- Links a robot's two hip actuators. Datum: where their axes cross.
- Abduction output, 67 mm ahead: 60 mm pilot; three 6 mm dowels and six M5 on a 42 mm circle. Its bearing's inner ring, with shim, lies 3.7 mm further ahead.
- Pitch actuator: seat 42 mm inboard, body further inboard; 89 mm spigot, eight M4 on a 99 mm circle.
- The thigh's hub, 57 mm radius, turns from 20 mm inboard outwards. Its stop lug reaches 33 mm inboard, at 45.5 to 55.5 mm radius, 39° to 59° behind the thigh.
- The torso wall is 81 mm ahead. Its stop faces, at the same radii, lie 18° inboard of up and 40° outboard of down.
- Travel: 22° in, 80° out; thigh 28° forward, 110° back. Pitch stops use pads 13 × 10 × 8 mm.
- Loads: 80 N m about either axis; 450 N up at the foot.
- 100 a year.

Two actuators at right angles call for an angle bracket: a ring for the pitch unit and a plate for the abduction output. I mill both from one block of 7075, so no joint lies between the two axes.

The thigh's hub sets the plate. It turns at 57 mm radius, so the plate's rear face stays at 58 mm and the thickness is 9 mm. Screw heads are sunk 5.5 mm, below that face. Pitch torque plus landing, 80 + 450 × 0.0625 = 108 N m, twists the 86 × 9 mm section at about 50 MPa.

The ring is 16 mm thick and 56 mm in radius. Where the thigh's lug swings it is sunk by 8 mm, which clears the lug by 1 mm and leaves the M4 heads flush. Blocks left standing at both ends of that track back the pitch pads.

Two lugs, 13 mm high, stand on the plate's front and meet the torso's pads, 1 mm short of the wall.

The model, in build123d:

```python
"""Hip bracket, about the point where the hip axes cross: x down (up on the right leg, where the part sits turned over), y to the rear, z outboard."""

import math
from build123d import *

def polar(r, angle):
    return (r * math.cos(math.radians(angle)), r * math.sin(math.radians(angle)))


def bolt_circle(d, count, start=0):
    return [polar(d / 2, start + k * 360 / count) for k in range(count)]


RANGES = ((-22, 80), (-28, 110), (10, 138))
OVERRUN = 1  # degrees from the end of a range to its stop pad
PAD_L, PAD_W, PAD_T, PAD_R, PAD_BACK = 13, 10, 8, 50.5, 10  # each stop is a flat polyurethane pad, bonded to a block of its link
LEAD_IN = 0.5
CLEAR = {2.5: 2.9, 3: 3.4, 4: 4.5, 5: 5.5}
COUNTERBORE = {2.5: 5, 3: 6, 4: 8, 5: 9.5}
CASE_D = 106
NOSE_D = 89
MOUNT_Z = 42
NOSE_Z = 60
OUTPUT_Z = 64
CASE_CIRCLE = 99
CASE_SCREWS = bolt_circle(CASE_CIRCLE, 8, 22.5)
OUTPUT_BEARING = (60, 76, 8)  # CRBS 608 V crossed roller bearing
SHIM_T = 0.3  # between inner ring and link; picked 0.03 thicker than the gap that is measured there
MODULE = 0.7
SUN_TEETH = 12
PLANET_TEETH = 48
PIN_CIRCLE = MODULE * (SUN_TEETH + PLANET_TEETH)
PLANET_PINS, OUTPUT_SCREWS = bolt_circle(PIN_CIRCLE, 3), bolt_circle(PIN_CIRCLE, 6, 30)
PIN_D = 6
DOWEL_HOLE = PIN_D + 0.05
HUB_D, HUB_H = 65, OUTPUT_Z - NOSE_Z - SHIM_T  # the collar by which a link sits on the output and clamps its bearing
THIGH_HALF = 20
STACK_END = THIGH_HALF + OUTPUT_Z
SEAT_Z = STACK_END - MOUNT_Z  # where the pitch and knee actuators seat, to either side of the leg's plane
GRIP, BRACKET_GRIP, MOUNT_GRIP = 5, 3.5, 4  # metal under the head of an output screw, of one in the hip bracket, and of a mounting screw
BRACKET_Y, BRACKET_T, BRACKET_HALF, BRACKET_RING_T, BRACKET_R, BRACKET_NOSE = -67, 9, 43, 16, 56, 33
PITCH_LUG, ABDUCTION_LUG, STOP_ROOM = (39, 59), (30, 49), 1  # angles of the thigh plate's lug, and of the bracket's two from its inner side
PITCH_STOPS = [(PITCH_LUG[0] + RANGES[1][0] - OVERRUN, -1), (PITCH_LUG[1] + RANGES[1][1] + OVERRUN, 1)]
PITCH_STOP_TOP = -THIGH_HALF - STOP_ROOM


def rounded(corners):
    """A face through corners (x, y) or (x, y, radius)."""
    spots = []
    for k, corner in enumerate(corners):
        before, here, after = (Vector(*c[:2]) for c in (corners[k - 1], corner, corners[(k + 1) % len(corners)]))
        r = corner[2] if len(corner) > 2 else 0
        a, b = (before - here).normalized(), (after - here).normalized()
        half = math.radians(a.get_angle(b)) / 2
        spots.append([here + a * (r / math.tan(half)), here + (a + b).normalized() * (r / math.sin(half) - r), here + b * (r / math.tan(half))] if r else [here])
    return closed(spots)


def wrapped(circles, inset=0):
    """A face bounded by circles (x, y, radius) and their tangents, anticlockwise; a negative radius is a hollow."""
    circles = [(x, y, r - inset) for x, y, r in circles]
    normals = [math.degrees(math.atan2(b[1] - a[1], b[0] - a[0]) - math.acos((a[2] - b[2]) / math.dist(a[:2], b[:2]))) for a, b in zip(circles, circles[1:] + circles[:1])]
    spots = []
    for k, (x, y, r) in enumerate(circles):
        sweep = (normals[k] - normals[k - 1]) % math.copysign(360, r)
        spots.append([Vector(x, y) + Vector(polar(r, normals[k - 1] + sweep * f)) for f in ((0, 0.5, 1) if r else (0,))])
    return closed(spots)


def closed(spots):
    """A face, looking up, from corners of one point and arcs of three, joined by lines."""
    edges = []
    for spot, following in zip(spots, spots[1:] + spots[:1]):
        if len(spot) == 3:
            edges.append(Edge.make_three_point_arc(*spot))
        edges.append(Edge.make_line(spot[-1], following[0]))
    face = Face(Wire(edges))
    return face if face.normal_at().Z > 0 else -face


def slab(face, z0, z1, mode=Mode.ADD, plane=Plane.XY):
    extrude(plane.offset(z0) * face, z1 - z0, dir=plane.z_dir, mode=mode)


def pocket(face, z0, z1, plane=Plane.XY):
    slab(face, z0, z1, Mode.SUBTRACT, plane)


def rounds(points, d, z0, z1, mode=Mode.ADD, plane=Plane.XY):
    add([plane * Pos(x, y, min(z0, z1)) * Solid.make_cylinder(d / 2, abs(z1 - z0)) for x, y in points], mode=mode)


def holes(points, d, z0, z1, plane=Plane.XY, mouth=0):
    """Holes from z0 to z1, with a 45 degree mouth at z0."""
    way = math.copysign(1, z1 - z0)
    entry = [(d / 2 + mouth, z0), (d / 2, z0 + way * mouth)] if mouth else [(d / 2, z0)]
    tool = Solid.revolve(Plane.XZ * rounded([(0, z0), *entry, (d / 2, z1), (0, z1)]), 360, Axis.Z)
    add([plane * Pos(x, y) * tool for x, y in points], mode=Mode.SUBTRACT)


def oblong(x0, y0, x1, y1, r=0):
    return rounded([(x0, y0, r), (x1, y0, r), (x1, y1, r), (x0, y1, r)])


def annulus(bore, d):
    return Face(Wire.make_circle(d / 2), [Wire.make_circle(bore / 2)])


def stop_lug(start, end):
    """The lug that meets a hip stop's pads, between two angles."""
    angles = (start, (start + end) / 2, end)
    return closed([[Vector(polar(PAD_R + side * PAD_W / 2, a)) for a in angles[::side]] for side in (1, -1)])


def stop_block(angle, side):
    """The block behind a hip stop's pad."""
    return (Rot(0, 0, angle) * oblong(0, side * PAD_T, CASE_D, side * (PAD_T + PAD_BACK)) & annulus(NOSE_D, 2 * BRACKET_R)).face()


CENTRE = [(0, 0)]
FRONT = Plane.XZ  # sketches in x and z; depth runs forward, as -y
BRACKET_FACE = Plane((0, 0, 0), (0, 0, 1), (0, -1, 0))  # the hip bracket as the abduction actuator meets it


def output_hub(face, way, plane=Plane.XY, depth=GRIP, grip=GRIP):
    """The collar, dowel holes and screw holes by which a link sits on an actuator that lies toward way."""
    rounds(CENTRE, HUB_D, face, face + way * HUB_H, plane=plane)
    holes(CENTRE, OUTPUT_BEARING[0], face + way * HUB_H, face, plane, LEAD_IN)
    holes(PLANET_PINS, DOWEL_HOLE, face, face - way * depth, plane)
    holes(OUTPUT_SCREWS, CLEAR[5], face, face - way * depth, plane)
    if depth > grip:
        holes(OUTPUT_SCREWS, COUNTERBORE[5], face - way * grip, face - way * depth, plane)


inner = BRACKET_RING_T - SEAT_Z
with BuildSketch() as lugs:  # meet the pads on the bulkhead
    add(Rot(0, 0, -90) * stop_lug(*ABDUCTION_LUG))
    add(oblong(0, -SEAT_Z, BRACKET_HALF, inner), mode=Mode.INTERSECT)
    mirror(about=Plane.YZ)
with BuildPart() as bracket:
    slab(wrapped([(-BRACKET_HALF, BRACKET_Y, 0), (BRACKET_HALF, BRACKET_Y, 0), (BRACKET_HALF, BRACKET_Y + BRACKET_T, 0), (0, 0, BRACKET_R), (-BRACKET_HALF, BRACKET_Y + BRACKET_T, 0)]), -SEAT_Z, inner)
    slab(wrapped([(-BRACKET_HALF, inner, 0), (BRACKET_HALF, inner, 0), (0, 0, BRACKET_NOSE)]), -BRACKET_Y - BRACKET_T, -BRACKET_Y, plane=FRONT)
    output_hub(-BRACKET_Y, 1, BRACKET_FACE, BRACKET_T, BRACKET_GRIP)
    slab(lugs.sketch, -BRACKET_Y, PAD_L - BRACKET_Y, plane=FRONT)
    for angle, side in PITCH_STOPS:  # the ring is sunk where the thigh plate's lug swings
        pocket(Rot(0, 0, angle) * oblong(0, side * PAD_T, CASE_D, -side * CASE_D), PITCH_STOP_TOP - PAD_L, inner)
        slab(stop_block(angle, side), inner, PITCH_STOP_TOP)
    holes(CENTRE, NOSE_D, -SEAT_Z, inner, mouth=LEAD_IN)
    holes(CASE_SCREWS, CLEAR[4], -SEAT_Z, inner)
    holes(CASE_SCREWS, COUNTERBORE[4], MOUNT_GRIP - SEAT_Z, inner)

result = bracket.part
```
